The window of an underwater lamp must be removable by students. This ring holds it on.

- Lamp housing: M30 x 1 outside thread, running 3.8 mm back from the front face; a 31 mm shoulder follows 5.8 mm behind that face.
- Window: flat glass, 28.4 mm across and 3 mm thick. It lies on the front face, over an O-ring that has to be squeezed until glass meets metal.
- Light leaves a 20.4 mm opening at the front face, and must pass freely up to 30 degrees from straight ahead.
- Depth 50 m, in fresh or salt water; the lamp faces forward beside the hull, open to knocks.
- Two to a vehicle, 600 a year.

Water pressure pushes the glass onto the housing, so the ring only has to squeeze the O-ring and keep the glass in when out of the water. A lip 1.2 mm thick is enough for that. It overlaps the glass by 1 mm all round.

The lip's 26.4 mm bore lets light from the edge of the opening leave at atan(3 / 3.7) = 39 degrees, as its front edge is bevelled outward.

Behind the lip a 29 mm bore clears the glass by 0.3 mm, so the thread never loads its edge. The M30 thread follows to the ring's end. At 9 mm long, the ring stops 1 mm short of the housing's shoulder, so it always tightens on the glass.

It is turned from 6061-T6, 34 mm outside, with 0.8 mm off the front corner, then anodised.

A smooth outside would give wet fingers nothing to turn the ring by, and students couldn't remove it. So a straight knurl runs round it, cut before anodising: 107 grooves at 1 mm pitch, 0.4 mm deep. That leaves 1.6 mm of wall over the thread.

The model, in FreeCAD:

```python
"""Bezel. Screws on M30 x 1 and presses the glass on its O-ring.

z = 0 is the ring's front face and z points along the beam; the housing's front face lies at LAMP_FACE.
"""

import FreeCAD as App
import Part
from FreeCAD import Vector

LAMP_D = 34
BEZEL_L, BEZEL_LIP, BEZEL_BORE, BEZEL_THREAD = 9, 1.2, 26.4, 30
KNURL_GROOVES, KNURL_DEPTH = 107, 0.4  # 1 mm pitch, a grip for wet fingers
GLASS_T = 3
LAMP_FACE = -BEZEL_LIP - GLASS_T
ORIGIN, AXIS = Vector(0, 0, 0), Vector(0, 0, 1)


def half_section(*points):
    """The half section of a round piece through (radius, z) points."""
    corners = [Vector(x, 0, z) for x, z in points]
    return Part.Face(Part.makePolygon(corners + corners[:1]))


r, core = LAMP_D / 2, BEZEL_THREAD / 2 - 0.5
bezel = half_section((BEZEL_BORE / 2, -BEZEL_LIP), (BEZEL_BORE / 2, -0.5), (BEZEL_BORE / 2 + 0.5, 0), (r - 0.8, 0), (r, -0.8), (r, -BEZEL_L + 0.5), (r - 0.5, -BEZEL_L),
                     (BEZEL_THREAD / 2, -BEZEL_L), (BEZEL_THREAD / 2, LAMP_FACE + 0.6), (core, LAMP_FACE + 0.6), (core, -BEZEL_LIP)).revolve(ORIGIN, AXIS, 360)
bezel.rotate(ORIGIN, AXIS, 1)  # the seam falls in a groove, so no land is split

corners = [Vector(r - KNURL_DEPTH, 0, 0), Vector(r + 0.05, -KNURL_DEPTH - 0.05, 0), Vector(r + 0.05, KNURL_DEPTH + 0.05, 0)]
groove = Part.Face(Part.makePolygon(corners + corners[:1])).extrude(Vector(0, 0, -BEZEL_L))
grooves = [groove.rotated(ORIGIN, AXIS, (180 + 360 * i) / KNURL_GROOVES) for i in range(KNURL_GROOVES)]

result = bezel.cut(grooves)
Part.show(result)
```
